The cable clamp of a site plug has to hold any rubber-sheathed cable from 11 to 25 mm against a 100 N pull. Design the piece that grips the sheath.

Datum is an annular seat in the plug's neck, with distances toward the cable. The neck's bore is 35.6 mm at the seat, opens to 36.6, and ends at 29. Eight pointed dogs, 3.6 mm wide and 1.5 high, stand evenly on the seat. A rubber cuff 33 mm across and 4 mm high also stands there, and should keep your part in place when the nut is off.

A hand nut drives it with a cone at 35° to its end face, 42 mm wide narrowing to 25.6. The narrow end starts 42 mm from the seat and comes 4.5 mm closer, with up to 600 N. The nut turns as it comes; the cable mustn't. 50,000 a year, outdoors.

The gripping diameter has to change by more than 10 mm with 4.5 mm of nut travel, so I use long bending fingers in unfilled PA6. They are moulded open, teeth 22 mm across.

Eight fingers, 35.5 mm long, grow from a ring 6.5 mm high. The cone runs on rounded heels at 19.5 mm radius and swings each finger about 11°, which brings the teeth to under 9 mm. The fingers taper from 9 to 3 mm wide so that they don't meet.

Bending is kept to the first 8.5 mm, about 1.6 mm thick; I estimate up to 4% strain there. Beyond that they are 3.7 mm thick, so that 75 N on each heel doesn't fold them. A 45° lead-in lets cable over 22 mm spread them, until they meet the neck's bore with the teeth about 23.7 mm across. The sheath of a 25 mm cable must give the last 0.7 mm a side. For such cable the nut must first be backed off at least 0.5 mm beyond its start, where its cone all but touches the heels.

The ring has eight notches for the dogs, and its 32.2 mm bore pinches the cuff. The hold on 11 mm cable needs a pull test, and 25 mm cable must be tried for how hard it is to push in.

The model, in build123d:

```python
"""Collet. Its ring stands on the seat in the plug's neck, at z = 0, and the cable is toward -z; the nut's cone runs on the heels of its fingers and closes their teeth on the cable's sheath."""

from build123d import *

PLAY = 0.2  # between moulded pieces
DOG_W, DOG_H = 3.6, 1.5  # on the seat; they keep the collet from turning with the nut
COLLET_D, COLLET_BORE, COLLET_L, ROOT_Z = 35, 32.2, 42, -6.5
FINGERS = 8
FINGER_ROOT_W = 9
FINGER_TIP_W = 3
FLEX_Z, STIFF_Z, STIFF_R = -15, -20, 14  # each finger bends near its root, and is thick toward its heel to bear the nut's thrust
HEEL_R, HEEL_Z, HEEL_ROUND, HEEL_RAMP = 19.5, -36.75, 1, 5  # the nut's cone bears on each finger's heel
TOOTH_R, TOOTH_STEP, TOOTH_PITCH, TOOTH_LEAD = 11, 0.2, 1.5, 1.5  # the teeth close to under 9 across, and a cable over 22 spreads them
TOOTH_Z = TOOTH_LEAD - COLLET_L
COLLET_INSIDE = [(COLLET_BORE / 2 + 0.4, 0), (COLLET_BORE / 2, -1), (COLLET_BORE / 2 - 0.15, FLEX_Z), (STIFF_R, STIFF_Z), (STIFF_R - 0.15, HEEL_Z),
                 (TOOTH_R + 2 * TOOTH_STEP, TOOTH_Z + 2 * TOOTH_PITCH), (TOOTH_R + TOOTH_STEP, TOOTH_Z + 2 * TOOTH_PITCH),
                 (TOOTH_R + TOOTH_STEP, TOOTH_Z + TOOTH_PITCH), (TOOTH_R, TOOTH_Z + TOOTH_PITCH), (TOOTH_R, TOOTH_Z)]
DOWN = (Align.CENTER, Align.CENTER, Align.MAX)


def dogs(grow):
    """Pointed lugs on the seat, between the fingers; grown, they are the collet's notches."""
    with BuildPart(mode=Mode.PRIVATE) as ring:
        with BuildSketch(Plane.YZ.offset(COLLET_BORE / 2 + 0.5 - 5 * grow)):
            Polygon((DOG_W / 2 + grow, 0), (0.3 + grow / 2, -DOG_H - grow), (-0.3 - grow / 2, -DOG_H - grow), (-DOG_W / 2 - grow, 0), align=None)
        dog = extrude(amount=3, dir=(1, 0, 0), mode=Mode.PRIVATE)
        with PolarLocations(0, FINGERS, start_angle=180 / FINGERS):
            add(dog)
    return ring.part


def finger_zones():
    """Where the collet's tapered fingers stand."""
    with BuildPart(mode=Mode.PRIVATE) as zones:
        with BuildSketch(Plane.YZ.offset(TOOTH_R - 0.5)):
            Polygon((FINGER_ROOT_W / 2, ROOT_Z), (FINGER_TIP_W / 2, -COLLET_L), (-FINGER_TIP_W / 2, -COLLET_L), (-FINGER_ROOT_W / 2, ROOT_Z), align=None)
        zone = extrude(amount=HEEL_R - TOOTH_R + 1, dir=(1, 0, 0), mode=Mode.PRIVATE)
        with PolarLocations(0, FINGERS):
            add(zone)
    return zones.part


with BuildPart() as collet:
    with BuildSketch(Plane.XZ):
        with BuildLine():
            heel = CenterArc((HEEL_R - HEEL_ROUND, HEEL_Z), HEEL_ROUND, -60, 85)
            Polyline(heel @ 1, (COLLET_D / 2 + 0.3, HEEL_Z + HEEL_RAMP), (COLLET_D / 2, 0), *COLLET_INSIDE, (TOOTH_R + TOOTH_LEAD, -COLLET_L), heel @ 0)
        make_face()
    revolve(axis=Axis.Z)
    # What stays is the ring and the tapered fingers
    with BuildPart(mode=Mode.INTERSECT):
        Cylinder(COLLET_D / 2 + 1, -ROOT_Z, align=DOWN)
        add(finger_zones())
    add(dogs(PLAY), mode=Mode.SUBTRACT)

result = collet.part
```
